Two removable cover panels of 1.5 mm sheet, each about 3.5 kg, lie flush in a steel frame, one at the rear and one in the roof; each is screwed along two opposite edges to strips joined to the frame tubes, 240 strips a year. Measured from the tube's side face, the panel's edge lies at 2 mm and its two M5 screws at 14 mm, 280 mm apart, and the open gap beside the panel should be backed between them. On one of the four edges an M12x1 interlock switch is screwed in from behind, midway between the screws and on their line; its shoulder must sit 4 mm behind the panel's back, so that the closed panel holds the plunger in.

Nobody can reach behind a closed panel, so the strip itself must hold the threads. It is laser-cut from 4 mm S235, drilled and tapped, then welded to the tube and coated with the frame.

The switch sets the thickness: its shoulder bears on the strip's back and has to stand 4 mm behind the panel. The same 4 mm give an M5 screw 4 / 0.8 = 5 turns.

Three tabs of 24 x 25 mm carry the two M5 threads and the M12x1 thread. A spine 8 mm wide joins them. It covers the 2 mm gap and reaches 6 mm under the panel, and it keeps the threads at their pitch while the strip is welded, which loose tabs would not do.

The switch's hole is exactly in the middle, so the strip is symmetrical and one piece fits all four edges. Three of them leave that hole empty, which costs less than a second kind of strip.

The model, in OpenSCAD:

```openscad
// Lower rear strip. x = 0 is the line of the screws, y = 0 midway between them;
// the tube's side face is at x = -14, and the panel's back lies on z = 0.

$fn = 96;

TAB_W = 25;
TAB_L = 24;
TAB_T = 4;
TAB_SPINE = 8;
TAB_R = 4;
SCREW_INSET = 14;  // from the frame to the panel screws
SCREW_D = 5;
PANEL_SWITCH_D = 12;

row = [360, 640];  // heights of the panel screws
switch_z = 500;
middle = (row[0] + row[1]) / 2;

screws = [for (v = row) [0, v - middle]];
switches = [[0, switch_z - middle]];

module tab() {
    hull() {
        translate([-SCREW_INSET, -TAB_W / 2])
            square([TAB_SPINE, TAB_W]);
        for (side = [-1, 1])
            translate([TAB_L - SCREW_INSET - TAB_R, side * (TAB_W / 2 - TAB_R)])
                circle(r = TAB_R);
    }
}

module holes(d, at) {
    for (p = at)
        translate(p)
            circle(d = d);
}

translate([0, 0, -TAB_T])
    linear_extrude(height = TAB_T)
        difference() {
            union() {
                translate([-SCREW_INSET, row[0] - middle])
                    square([TAB_SPINE, row[1] - row[0]]);
                for (p = concat(screws, switches))
                    translate(p)
                        tab();
            }
            holes(SCREW_D, screws);
            holes(PANEL_SWITCH_D, switches);
        }
```
